Two crank gears in a toy's gearbox stand too far apart to mesh, and must turn the same way at the same speed. This gear links them.

The cranks are acetal, with 22 teeth, module 0.4 and 20° pressure angle. Each stands 7.6 mm from this gear's axis, with teeth at heights 0 to 1.55 above its underside. The gear turns on a fixed 1 mm steel pin. A boss 2.8 mm across surrounds the pin, and its top, at 1.05, carries the gear. The tray's floor lies 0.15 mm below the gear's underside, and 0.25 mm below it in a grease well 5.2 mm across round the boss. The ceiling is at 4.5, with up to 0.15 mm of lift allowed.

Watch the neighbour: a worm that belongs to another drive spins close by. Its axis lies level, 4.9 mm from the pin at height 3.35, and its outer radius is 2.1 mm. The two must never touch.

Expect 2,250 rpm and 1.9 mN m at stall. We use 200,000 a year.

The centre distance leaves 16 teeth, with a tip radius of 3.6 mm. A gear of full height would run into the worm, as 3.6 + 2.1 is more than 4.9. So the toothed disc is only 1.55 mm thick and passes underneath.

Even then a square top corner would come within 0.12 mm of the worm, less than the lift allowed. A 0.6 mm chamfer on the tooth tips opens the gap to 0.5 mm.

A disc that thin would wobble on its pin and could climb out of mesh. A hub about 4 mm across therefore rises to 4.35 mm, just under the ceiling, and lengthens the 1.1 mm bore. It passes the worm with 0.8 mm to spare. Below, a 3.1 mm recess fits over the boss and rests on its top.

It is moulded in nylon, which runs well on the acetal cranks.

The model, in FreeCAD:

```python
"""Idler gear. It passes under the neighbouring worm; its hub reaches up to just under the ceiling.

The gear's underside is z = 0. Heights called w are counted from lower down: w is z + 1.15.
"""

import math
import FreeCAD as App
import Part
from FreeCAD import Vector

CEILING = 5.65  # w of the ceiling
RIM = 6.7  # here only a length, enough to cut the bore right through
LEAD_IN = 0.2  # the chamfer at the mouth of a hole
MODULE = 0.4
PRESSURE_ANGLE = 20
THINNING = 0.06  # off each tooth, for backlash
WHEEL_TEETH = 16  # of this gear
LEAD = math.pi * MODULE
GEAR_W = 1.15  # w of the gears' undersides
GEAR_T = 1.55
END_PLAY = 0.15  # under the ceiling
RUN = 0.1  # a bore is so much larger than what it turns on
IDLER_CHAMFER = 0.6  # keeps its teeth 0.5 from the neighbouring worm, and 0.25 with all play taken up
SEAT_D = 2.8
GATE_PIT = (1.2, 0.3)  # across and deep: a gear's gate is sunk, so that its stub stays off the tray
GATE_R = 1.9
HUB_D = 4.0
AXLE_SEAT_W = 2.2  # w of the top of the pin's boss, which reaches up into the gear and is its thrust seat
AXLE_RECESS_D = SEAT_D + 0.3
PIN_D = 1.0
PIN_RUN = PIN_D + RUN


def gear_outline(teeth):
    """An involute spur gear with a tooth on +x."""
    pitch, angle = MODULE * teeth / 2, math.radians(PRESSURE_ANGLE)
    base, tip, root = pitch * math.cos(angle), pitch + MODULE, pitch - 1.25 * MODULE

    def flank(radius, side, tooth):
        roll = math.acos(base / max(radius, base))
        half = (LEAD / 2 - THINNING) / (2 * pitch) + math.tan(angle) - angle - math.tan(roll) + roll
        turn = side * half + tooth * 2 * math.pi / teeth
        return Vector(radius * math.cos(turn), radius * math.sin(turn), 0)

    edges = []
    for k in range(teeth):
        at = lambda radius, side, tooth=k: flank(radius, side, tooth)
        edges += [
            Part.LineSegment(at(root, 1, k - 1), at(root, -1)).toShape(),
            Part.LineSegment(at(root, -1), at(base, -1)).toShape(),
            Part.Arc(at(base, -1), at((base + tip) / 2, -1), at(tip, -1)).toShape(),
            Part.LineSegment(at(tip, -1), at(tip, 1)).toShape(),
            Part.Arc(at(tip, 1), at((base + tip) / 2, 1), at(base, 1)).toShape(),
            Part.LineSegment(at(base, 1), at(root, 1)).toShape(),
        ]
    return Part.Face(Part.Wire(edges))


def toothed_disc(teeth, tip_chamfer):
    """A spur gear whose teeth are chamfered on top."""
    tip = MODULE * (teeth / 2 + 1)
    disc = gear_outline(teeth).extrude(Vector(0, 0, GEAR_T))
    return disc.common(Part.makeCone(tip - tip_chamfer + GEAR_T, tip - tip_chamfer, GEAR_T))


def gate_pit():
    """In a gear's underside, over the tray's grease well."""
    return Part.makeCylinder(GATE_PIT[0] / 2, GATE_PIT[1], Vector(0, GATE_R, 0))


def axle_recess():
    """In the underside, for the pin's boss; a lead-in takes it on to the bore."""
    depth = AXLE_SEAT_W - GEAR_W
    recess = Part.makeCylinder(AXLE_RECESS_D / 2, depth)
    return recess.fuse(Part.makeCone(PIN_RUN / 2 + LEAD_IN, PIN_RUN / 2, LEAD_IN, Vector(0, 0, depth)))


idler = toothed_disc(WHEEL_TEETH, IDLER_CHAMFER)
idler = idler.fuse(Part.makeCone(HUB_D / 2 + 0.2, HUB_D / 2, CEILING - END_PLAY - GEAR_W)).removeSplitter()
idler = idler.cut(Part.makeCylinder(PIN_RUN / 2, RIM))
idler = idler.cut(axle_recess()).cut(gate_pit())

result = idler.removeSplitter()
Part.show(result)
```
